- A bright facing for the left flank of a black-painted arm inside a laboratory sampler, which operators see through the side door.
- The flank: flat for 86 mm along the arm and 38 mm high. A faint fold runs along it 30 mm below its upper edge; above and below the fold the face leans in by 1°.
- The arm's wall behind is thin and closes off belts and gears, so it must not be pierced.
- The arm rises and falls by 50 mm and travels sideways all day, so mass counts.
- Solvent vapour, and wiping with solvent.
- One per instrument, 3,000 a year.

It carries no load, so it should be thin, stay bright and need no holes. Stainless steel 304 keeps its surface when wiped with solvent and needs no coating. At 0.5 mm it weighs about 10 g (80 × 30 × 0.5 mm³ at 8 g/cm³), which the moving arm hardly notices.

It is a plain rectangle of 80 by 30 mm. The length leaves a margin at both ends of the flat, and the height equals that of the face above the fold. Set 2 mm below the upper edge, the plate passes the fold by 2 mm and stands off there by less than 0.1 mm, which the adhesive fills. The corners are rounded to 2 mm, so that a cloth doesn't catch them.

With no screw holes in plate or arm, it is bonded on over its whole area. A laser cuts it from sheet without a tool.

The model, in build123d:

```python
"""Z arm plate."""

import math
from build123d import *

Z_PLATE = (80, 30, 0.5)
RIGHT = (1, 0, 0)
REAR = (0, 1, 0)
UP = (0, 0, 1)


def rect(u0, u1, v0, v1, radius=0):
    with BuildSketch() as sketch:
        with Locations(((u0 + u1) / 2, (v0 + v1) / 2)):
            RectangleRounded(abs(u1 - u0), abs(v1 - v0), radius) if radius else Rectangle(abs(u1 - u0), abs(v1 - v0))
    return sketch.sketch


def prism(sketch, start, end, axis="z", draft=0, edge=0):
    """Extrudes a sketch from start to end along x (sketch in y, z), y (x, z) or z (x, y); draft narrows it toward the end, whose edge may be rounded."""
    plane = {"x": Plane.YZ.offset(start), "y": Plane.XZ.offset(-start), "z": Plane.XY.offset(start)}[axis]
    way = Vector({"x": RIGHT, "y": REAR, "z": UP}[axis]) * math.copysign(1, end - start)
    solids = []
    for face in sketch.faces():
        solid = Solid.extrude(plane * face, way * abs(end - start))
        if draft:
            solid = solid.draft([f for f in solid.faces() if abs(f.normal_at().dot(way)) < 0.5], Plane(plane.origin, z_dir=way), draft)
        if edge:
            solid = solid.fillet(edge, solid.faces().sort_by(Axis((0, 0, 0), way))[-1].edges())
        solids.append(solid)
    return solids


def pad(*sizes, **options):
    add(prism(*sizes, **options))


length, high, t = Z_PLATE
with BuildPart() as plate:
    pad(rect(-length / 2, length / 2, -high / 2, high / 2, 2), 0, t)

result = plate.part
```
